Inside each copper socket of a power connector, a spring has to press on a round pin and pass 35 A from it to the socket's wall.

Measured from the front end of its seat:

- The seat is 3.03 mm in diameter and 9.6 mm long. A rim with a 2.5 mm opening, rolled in once the spring is in place, closes the front; at the rear the bore steps down to 2.7 mm.
- The pin is 2.4 mm in diameter with a hemispherical nose. It enters through the rim and its tip stops at 8.6 mm. It may lie 0.05 mm off the axis.
- The pin's full diameter must wipe over at least 3 mm.
- Pushing a pin in may take 10 N at most.
- The spring must stay put when the pin is withdrawn, and must not catch it.
- Surroundings reach 100 °C beside the hot contact.

The press tools cannot arch a strip that is held at both ends. Cost counts: 100,000 are used a year.

Many light contacts share 35 A better than a few heavy ones, so twelve beams stand round the pin at 2.9 A each. They are slotted from 0.25 mm phosphor bronze strip, arched and rolled up in a progressive die, then silver plated. Beryllium copper would cost more, and the stress does not need it.

Only the rear ends join, in a ring with an open seam, because the tools arch free beams only. The ring is 3.07 mm across and springs against the 3.03 mm seat. At the front, each beam slides on a short foot, which the rim covers.

The waist closes to 2.20 mm in the seat, so the pin lifts each 0.4 mm wide beam by 0.1 mm. That gives about 0.8 N a beam at roughly 300 MPa; friction of 0.3 on 10 N in all is 3 N. The waist lies 3.7 mm from the feet, which leaves 3.6 mm of wipe.

The model, in CadQuery:

```python
"""Crown band. An hourglass of beams along z, from their feet behind the socket's rim to an open ring."""

from math import atan2, cos, radians, sin, sqrt, tan
import cadquery as cq

PIN_D = 2.4
SEAT_D = 3.03
BAND_T, BAND_L, RING_L, FOOT_L = 0.25, 9.5, 0.9, 0.3
SQUEEZE, BEAM_BEND = 0.04, 0.1  # the seat closes the free band so much; the pin then bends each beam so far
BEAMS, BEAM_W = 12, 0.4
CORNER_R, ARCH_R = 0.5, 2  # inside radii of the bends in ring and beams
WAIST_Z, ROOT_Z = 3.7, 7.8  # from the feet, which so take 0.4 of the force and leave 3.6 mm of wipe
BEAM_STEP = 360 / BEAMS
BAND_D, WAIST_D = SEAT_D + SQUEEZE, PIN_D - 2 * BEAM_BEND + SQUEEZE
FLAT_R = (BAND_D / 2 - BAND_T - CORNER_R) * cos(radians(BEAM_STEP / 2)) + CORNER_R  # inside of the ring's flats
FOOT_R = sqrt(BAND_D ** 2 - BEAM_W ** 2) / 2 - BAND_T  # inside of the feet, whose edges press on the seat

middle, waist, foot = (inside + BAND_T / 2 for inside in (FLAT_R, WAIST_D / 2, FOOT_R))
first, ring_z = -BEAM_STEP * (BEAMS - 1) / 2, BAND_L - RING_L

bends = [(foot, FOOT_L), (waist, WAIST_Z), (middle, ROOT_Z)]
# Lean of each straight length towards the axis, from the foot up
leans = [0, atan2(foot - waist, WAIST_Z - FOOT_L), -atan2(middle - waist, ROOT_Z - WAIST_Z), 0]


def arc_ends(offset):
    """Ends of the bends' arcs, from the foot up, at an offset from the beam's middle line."""
    points = []
    for (x, z), below, above in zip(bends, leans, leans[1:]):
        reach = (ARCH_R + BAND_T / 2) * tan(abs(above - below) / 2)
        for lean, along in ((below, -reach), (above, reach)):
            points.append((x - along * sin(lean) + offset * cos(lean),
                           z + along * cos(lean) + offset * sin(lean)))
    return points


# A foot on each beam takes the place of a second ring, since the dies arch only free beams
outer, inner = arc_ends(BAND_T / 2), arc_ends(-BAND_T / 2)[::-1]
beam = cq.Workplane("XZ").moveTo(foot + BAND_T / 2, 0)
for start, end in zip(outer[::2], outer[1::2]):
    beam = beam.lineTo(*start).tangentArcPoint(end, relative=False)
beam = beam.lineTo(middle + BAND_T / 2, ring_z).lineTo(middle - BAND_T / 2, ring_z)
for start, end in zip(inner[::2], inner[1::2]):
    beam = beam.lineTo(*start).tangentArcPoint(end, relative=False)
beam = beam.lineTo(foot - BAND_T / 2, 0).close().extrude(BEAM_W / 2, both=True)

# The ring has a flat under each beam, and its seam is open
half_step = radians(BEAM_STEP / 2)
ring_plane = cq.Workplane("XY", origin=(0, 0, ring_z))
bore = (
    ring_plane.polygon(BEAMS, 2 * FLAT_R / cos(half_step))
    .extrude(RING_L)
    .edges("|Z")
    .fillet(CORNER_R)
)
seam_x = -BEAM_W / 2 / sin(half_step)
seam = (
    ring_plane.polyline([
        (seam_x, 0),
        (seam_x - BAND_D, BAND_D * tan(half_step)),
        (seam_x - BAND_D, -BAND_D * tan(half_step)),
    ])
    .close()
    .extrude(RING_L)
)
band = (
    ring_plane.polygon(BEAMS, 2 * (FLAT_R + BAND_T) / cos(half_step))
    .extrude(RING_L)
    .edges("|Z")
    .fillet(CORNER_R + BAND_T)
    .cut(bore)
    .cut(seam)
)
for k in range(BEAMS):
    band = band.union(beam.rotate((0, 0, 0), (0, 0, 1), first + BEAM_STEP * k))

result = band
```
